- Outer side of the box-shaped carriage at each end of an overhead crane's bridge.
- Datum: midway between the two wheel axles, at axle height.
- Meets an inner half edge to edge on the box's mid-plane. That half is 2,440 mm long, reaches 90 mm from the mid-plane, and stands from 85 mm below the axles to 295 mm above.
- End caps: 180 × 380 mm, corner radius 14 mm.
- Axles: 50 mm, at ±1,000 mm, located by pads welded outside.
- Wheels: 294 mm across; with spacers 167.4 mm wide. They enter from below.
- Eight M20 bolts in the inner half, at ±230 mm and −20, 65, 150 and 235 mm high, are put in and held from this side.
- A limit switch with M5 screws at ±15 mm, 30 mm below the axles, on one carriage of the two.
- Load: 35 kN from the bridge at mid-length, shared by both halves.
- 160 a year.

Two channels welded edge to edge make a box that a press brake can form; a closed box cannot come off the brake. I use 6 mm S235, laser cut flat with every opening, then bent twice at 8 mm inner radius. The bridge's 35 kN on a 2 m wheelbase gives 17.5 kN m, about 27 MPa in the full box.

The wheel openings are 304 mm long, 5 mm longer than the wheel at each end. They run through the lower bend and stop 62 mm below the axle. If they stopped at the bend, its inner radius would narrow the 168 mm mouth and catch the 167.4 mm wide wheel and spacers.

The axle holes are 52 mm, because the pads do the locating. Eight 54 mm holes pass the M20 bolts and a socket. Both carriages get the two tapped M5 holes, though only one has a switch, so there is one piece to stock.

CAD program (OpenSCAD, mm):

```openscad
// Carriage outer half.
//
// x runs along the carriage from mid-length, y outward from the box's mid-plane, and z up from the box's underside, which lies 85 below the axles.

$fn = 96;

WHEELBASE = 2000;
CAR_L = 2440;
CAR_HALF = 90;
CAR_H = 380;
CAR_DROP = 85;
CAR_T = 6;
CAR_R = 8;
AXLE_D = 50;
JOINT_BOLTS = [for (y = [-230, 230], k = [0:3]) [y, -20 + 85 * k]];  // along the carriage and above its axles
SWITCH_SCREWS = [[-15, 0], [15, 0]];
SWITCH_DROP = 30;
eps = 0.1;

_flange = CAR_HALF - CAR_R - CAR_T;
_web = CAR_H - 2 * (CAR_R + CAR_T);

// Round holes.
module spot_holes(points, d) {
    for (p = points) translate(p) circle(d = d);
}

// Rectangle through the centres of the bends, mirrored about the mid-plane.
module bend_centres() {
    translate([-_flange, CAR_R + CAR_T]) square([2 * _flange, _web]);
}

// Channel section, y outward and z up.
module channel() {
    intersection() {
        difference() {
            offset(r = CAR_R + CAR_T) bend_centres();
            offset(r = CAR_R) bend_centres();
        }
        square([CAR_HALF + 1, CAR_H + 1]);
    }
}

// Openings seen from the side, x along the carriage and z up.
module openings() {
    axle = CAR_DROP;
    wheels = [-WHEELBASE / 2, WHEELBASE / 2];

    // the wheel openings run through the lower bend
    for (x = wheels)
        translate([x, 0])
            offset(r = 5) square([304 - 2 * 5, 2 * (axle - 62) - 2 * 5], center = true);
    spot_holes([for (x = wheels) [x, axle]], AXLE_D + 2);
    spot_holes([for (b = JOINT_BOLTS) [b[0], axle + b[1]]], 54);  // spanner holes
    spot_holes([for (s = SWITCH_SCREWS) [s[0], axle - SWITCH_DROP]], 5);
}

// Half of the box, pressed to a channel.
difference() {
    translate([-CAR_L / 2, 0, 0])
        rotate([90, 0, 90])
            linear_extrude(CAR_L) channel();
    translate([0, CAR_HALF + eps, 0])
        rotate([90, 0, 0])
            linear_extrude(CAR_HALF + 2 * eps) openings();
}
```
